This arm carries the round cover of an outdoor connector, which gets dropped. Measure from the connector's axis and mouth.

The arm swings on a 4 mm pin, 54.5 mm off the axis and 42.5 mm behind the mouth, between ears 48.8 mm apart. After 160° it must stop against the 79 mm barrel. A spring round the pin, 9.5 mm thick and 39.5 mm long, pushes it shut with up to 17 N, 64 mm off the axis and 23.9 mm behind the mouth.

The cover turns on the axis by a 14 mm journal, between its hub, 10.3 mm ahead of the mouth, and a 20 mm head at 17.7 mm. It is 117 mm across and reaches back 18.8 mm. Its peg, ending 12.5 mm ahead, must meet the arm after 50°, 14.7 mm to one side and 18 mm towards the hinge. 5,000 a year.

The arm has to reach over the cover, house the spring and stop two movements. I mould it in unfilled PA6, which gives when dropped, as a channel with 3 mm walls, open towards the connector so that the core can draw out.

Over the hinge it is 48 mm wide, to run between the ears, and the channel is 42 mm, which leaves the 39.5 mm spring about 1 mm at each end. The cheeks close in towards the axis at 12°, and only from 44 mm off it, before the eyes begin. At 8° they would close in from 63 mm, the channel would be only 38.5 mm at the front of the eyes, and the spring's leg to the barrel would stand 0.5 mm into one cheek. The eyes are rounded to 7.5 mm about the pin, and the barrel is 15 mm away, so they turn freely. The heel of the back wall lies 28.8 mm from the pin and meets the barrel at 160°. A cross web gives the spring's leg its edge to push on.

Notches in the cheeks clear the cover's rim. Towards the journal the arm narrows to a 15.6 mm radius. Where the peg must stop, the inside of the cheek is still 16.1 mm to the side, so a rib stands in 1.4 mm from it and meets the peg at 50°. The 7 mm boss has 0.4 mm of play, so the cover turns without binding.

The part in CadQuery (millimetres):

```python
"""Cap arm."""

from math import cos, radians, sin, tan
import cadquery as cq

EAR_OUT = 28
HINGE_Y = 54.5
HINGE_Z = -42.5
HINGE_D = 4
JOURNAL_D = 14
STUD_HEAD_Z = 17.5
ARM_X, ARM_WALL, ARM_TIP_R, ARM_TAPER = 24, 3, 15.6, 12
ARM_UNDER = 10.5
ARM_EYE_END = -65.4
ARM_HEEL = (77, -24.5)
ARM_NOTCH = [(46.7, -22.5), (62.5, -20, 3), (59, ARM_UNDER, 3)]
STUD_HEAD_D = 20
WEB_Y, WEB_Z = 64, -23.9
STOP_X, STOP_Y = -14.7, 18  # where the cover's peg meets the arm


def outline(points):
    """A polygon; a corner with a third number is rounded to that radius."""
    corners = [cq.Vector(0, p[0], p[1]) for p in points]
    face = cq.Face.makeFromWires(cq.Wire.makePolygon(corners, close=True))
    for p, corner in zip(points, corners):
        if len(p) > 2:
            vertex = min(face.Vertices(), key=lambda v: (v.Center() - corner).Length)
            face = face.fillet2D(p[2], [vertex])
    return face.outerWire()


def rod(d, start, end, d_end=None):
    profile = [(0, start), (d / 2, start), ((d_end or d) / 2, end), (0, end)]
    return cq.Workplane("XZ").polyline(profile).close().revolve(360, (0, 0, 0), (0, 1, 0))


def polar(r, angle):
    return (r * cos(radians(angle)), r * sin(radians(angle)))


def arm_solid(side_view, inset):
    """A side view, cut to the plan of the arm: round at the stud, parallel from 44 mm off the axis, before the eyes."""
    r, x = ARM_TIP_R - inset, ARM_X - inset
    bend = (x - r / cos(radians(ARM_TAPER))) / tan(radians(ARM_TAPER))
    # the bend is rounded; its arc starts and ends this far from the corner
    t = (60 - inset) * tan(radians(ARM_TAPER / 2))
    bend_x, bend_y = x - t * sin(radians(ARM_TAPER)), bend - t * cos(radians(ARM_TAPER))
    side = cq.Workplane("YZ").add(outline(side_view)).toPending().extrude(2 * ARM_X, both=True)
    return (
        cq.Workplane("XY", origin=(0, 0, HINGE_Z - 10))
        .moveTo(*polar(r, -ARM_TAPER))
        .lineTo(bend_x, bend_y)
        .tangentArcPoint((x, bend + t), relative=False)
        .lineTo(x, 90)
        .lineTo(-x, 90)
        .lineTo(-x, bend + t)
        .tangentArcPoint((-bend_x, bend_y), relative=False)
        .lineTo(*polar(r, 180 + ARM_TAPER))
        .threePointArc((0, -r), polar(r, -ARM_TAPER))
        .close()
        .extrude(80, taper=0.5)
        .intersect(side)
    )


def make_cap_arm():
    arm = arm_solid([(-20, ARM_UNDER), (-20, 17.5), (52, 21, 30), (70.5, 17, 4), ARM_HEEL, (47, ARM_EYE_END, HINGE_Y - 47), *ARM_NOTCH], 0)
    arm = (
        arm.faces()
        .filter(lambda f: f.normalAt().z > 0.1 and (f.Center().z > ARM_UNDER or f.Center().y > 70))
        .edges("not |X")
        .fillet(2.5)
    )
    arm = arm.cut(arm_solid([(-20, -70), (-20, 14.5), (52, 18, 27), (68, 14.5, 1.5), (81, -70)], ARM_WALL))

    # web for the spring's leg
    web = (
        cq.Workplane("XY", origin=(0, WEB_Y - 0.8, WEB_Z))
        .rect(2 * ARM_X - 4, 1.6)
        .extrude(16.5 - WEB_Z, taper=-0.5)
    )
    # rib inside one cheek that stops the cover's peg
    stop = (
        cq.Workplane("XY", origin=(STOP_X - 1.3, STOP_Y, ARM_UNDER))
        .rect(2.6, 6)
        .extrude(17 - ARM_UNDER, taper=-0.5)
    )
    hinge = (
        cq.Workplane("YZ", origin=(-EAR_OUT, HINGE_Y, HINGE_Z))
        .circle((HINGE_D + 0.3) / 2)
        .extrude(2 * EAR_OUT)
    )
    # label panel
    label = cq.Workplane(cq.Plane((0, 61.5, 18.95), (1, 0, 0), (0, 4, 18.5))).box(28, 9, 0.6)

    return (
        arm.union(web)
        .union(stop)
        .union(rod(JOURNAL_D + 4.6, ARM_UNDER, 16, JOURNAL_D + 5))
        .union(rod(STUD_HEAD_D + 1.8, STUD_HEAD_Z - 2.4, STUD_HEAD_Z))
        .cut(rod(STUD_HEAD_D + 1.2, STUD_HEAD_Z, 22, STUD_HEAD_D + 1.5))
        .cut(rod(JOURNAL_D + 0.3, ARM_UNDER, STUD_HEAD_Z, JOURNAL_D + 0.45))
        .cut(hinge)
        .cut(label)
    )


result = make_cap_arm()
```
